This part joins a torch arm to a tilting plate, and both joints must lock by hand without tools. The datum is the tilt axis at the plate's front face.

A 14 mm pivot stands out from the plate. Its 18 mm head, 3.8 mm thick, ends 27 mm in front of the plate and must lie flush. A 1 mm washer lies on the plate. The arm ends in a spigot, 14 mm across and 29 mm long, running crosswise 13 mm in front of the plate and 22 mm above the tilt axis. The arm's shoulder is 15 mm to one side of the axis.

A 4 mm pin projects 4 mm from the plate, 12.5 mm below the axis, and must stop the tilt at 45 degrees each way. Degree marks begin 54 mm above the axis and need a pointer. Locked, the tilt holds 5 N m. A 50 N push on top of 3 kg of torch and lead, 71 mm from the spigot's axis, must not turn the arm joint. Quantity: 400 a year.

Two round joints at right angles can share one block if each has its own slit. The block is aluminium, 30 mm wide and 26 mm thick, milled from square bar and anodised.

The lower slit opens the 14 mm pivot bore downwards, and an M6 thread across it takes a clamping lever. The upper slit does the same for the spigot. Each is 1.5 mm wide. The bores are reamed before the slits are sawn, while they are still round. Eight millimetres of solid metal between the bores keeps one clamp from loosening the other.

The tilt needs 5 / 0.007 = 714 N of friction, and the spigot, with 79 N at 71 mm, 5.6 / 0.007 = 800 N. An M6 lever should reach both, which a test must confirm.

A seat 18.5 mm wide and 4 mm deep sinks the pivot's head. An arc groove in the back stops the pin at 45 degrees each way. The top is milled to a point that ends about 3 mm below the marks.

CAD program (build123d, mm):

```python
"""Holder block. The upper slit clamps the arm's spigot, the lower one the bevel pivot. The point reads against the scale."""

from collections import namedtuple
from math import degrees
from build123d import *

LEAD = 0.5  # lead-in chamfer
PITCH = {3: 0.5, 4: 0.7, 5: 0.8, 6: 1}
TAP_DRILL = {3: 2.5, 4: 3.3, 5: 4.2, 6: 5}
CLEAR = {3: 3.4, 4: 4.5, 5: 5.5, 6: 6.6}
DOWEL_D = 4
X = Vector(1, 0, 0)
Y = Vector(0, 1, 0)
ARM_Y = 20
ARM_Z = 102
HOLDER = Pos(306, 33, 80)
HOLDER_W, HOLDER_Y, HOLDER_Z, HOLDER_TIP, SLIT = 30, (-27, -1), (-23, 36), 51, 1.5
SPIGOT_D, SPIGOT_Y, SPIGOT_Z = 14, ARM_Y - HOLDER.position.Y, ARM_Z - HOLDER.position.Z
ARM_PINCH_Z, BEVEL_PINCH_Z, BEVEL_PINCH_Y = 34, -16, -14
PIVOT_D = 14
PIVOT_HEAD = 18
PIVOT_HEAD_T = 4
BEVEL, BEVEL_PIN_R, STOP_GROOVE = 45, 12.5, 4.5
Drilling = namedtuple("Drilling", "at along d depth mouth tap tap_depth reamed seat", defaults=(0, 0, 0, False, None))
ON_BASE = (Align.CENTER, Align.CENTER, Align.MIN)
HANGING = (Align.CENTER, Align.CENTER, Align.MAX)


def reamed(at, along, d, depth, seat=None):
    return Drilling(Vector(at), along, d, depth, 0 if seat else d + 2 * LEAD, reamed=True, seat=seat)


def tapped(at, along, m, thread, depth=None, seat=None):
    """A blind hole is drilled three pitches past its thread."""
    return Drilling(Vector(at), along, TAP_DRILL[m], depth or thread + 3 * PITCH[m], 0 if seat else m + 0.6, m, thread, seat=seat)


def drill(holes):
    """Cuts the holes in the part that is being built."""
    for hole in holes:
        wide = hole.tap or hole.d
        with Locations(Plane(hole.at, z_dir=hole.along)):
            Cylinder(hole.d / 2, hole.depth, align=ON_BASE, mode=Mode.SUBTRACT)
            if hole.tap:
                Cylinder(hole.tap / 2, hole.tap_depth, align=ON_BASE, mode=Mode.SUBTRACT)
            if hole.mouth:
                Cone(hole.mouth / 2, wide / 2, (hole.mouth - wide) / 2, align=ON_BASE, mode=Mode.SUBTRACT)
            if hole.seat:
                Cylinder(hole.seat[0] / 2, hole.seat[1], align=ON_BASE, mode=Mode.SUBTRACT)


def outline(corners, plane=Plane.XY):
    """A closed sketch through corners (x, y) or (x, y, radius)."""
    with BuildSketch(plane) as sketch:
        Polygon(*[corner[:2] for corner in corners], align=None)
        for x, y, radius in (corner for corner in corners if len(corner) == 3):
            fillet(sketch.vertices().sort_by_distance((x, y, 0))[0], radius)
    return sketch.sketch


def stop_groove(radius, middle, sweep, plane=Plane.XY):
    """An arc groove in which a dowel swings through that angle."""
    lost = 2 * degrees((STOP_GROOVE - DOWEL_D) / 2 / radius)
    with BuildSketch(plane) as groove:
        with BuildLine(mode=Mode.PRIVATE) as arc:
            CenterArc((0, 0), radius, middle - (sweep - lost) / 2, sweep - lost)
        SlotArc(arc.edge(), STOP_GROOVE)
    return groove.sketch


HOLDER_T = HOLDER_Y[1] - HOLDER_Y[0]
HOLDER_HOLES = [reamed((0, HOLDER_Y[0], 0), Y, PIVOT_D, HOLDER_T, (PIVOT_HEAD + 0.5, PIVOT_HEAD_T)),
                reamed((-HOLDER_W / 2, SPIGOT_Y, SPIGOT_Z), X, SPIGOT_D, HOLDER_W),
                tapped((0, HOLDER_Y[0], ARM_PINCH_Z), Y, 6, HOLDER_T, HOLDER_T, (CLEAR[6], SPIGOT_Y - HOLDER_Y[0])),
                tapped((-HOLDER_W / 2, BEVEL_PINCH_Y, BEVEL_PINCH_Z), X, 6, HOLDER_W, HOLDER_W, (CLEAR[6], HOLDER_W / 2))]


def bevel_groove():
    return stop_groove(BEVEL_PIN_R, 270, 2 * BEVEL, Plane.XZ.offset(-HOLDER_Y[1]))


def holder_outline():
    side = HOLDER_W / 2
    corners = [(-side, HOLDER_Z[0], 3), (side, HOLDER_Z[0], 3), (side, HOLDER_Z[1], 3), (0, HOLDER_TIP, 1), (-side, HOLDER_Z[1], 3)]
    return outline(corners, Plane.XZ.offset(-HOLDER_Y[0]))


with BuildPart() as block:
    extrude(holder_outline(), HOLDER_T, dir=Y)
    drill(HOLDER_HOLES)
    extrude(bevel_groove(), STOP_GROOVE, dir=-Y, mode=Mode.SUBTRACT)
    Box(SLIT, 4 * HOLDER_T, -HOLDER_Z[0], align=HANGING, mode=Mode.SUBTRACT)
    with Locations((0, SPIGOT_Y, SPIGOT_Z)):
        Box(HOLDER_W, SLIT, HOLDER_TIP, align=ON_BASE, mode=Mode.SUBTRACT)

result = block.part
```
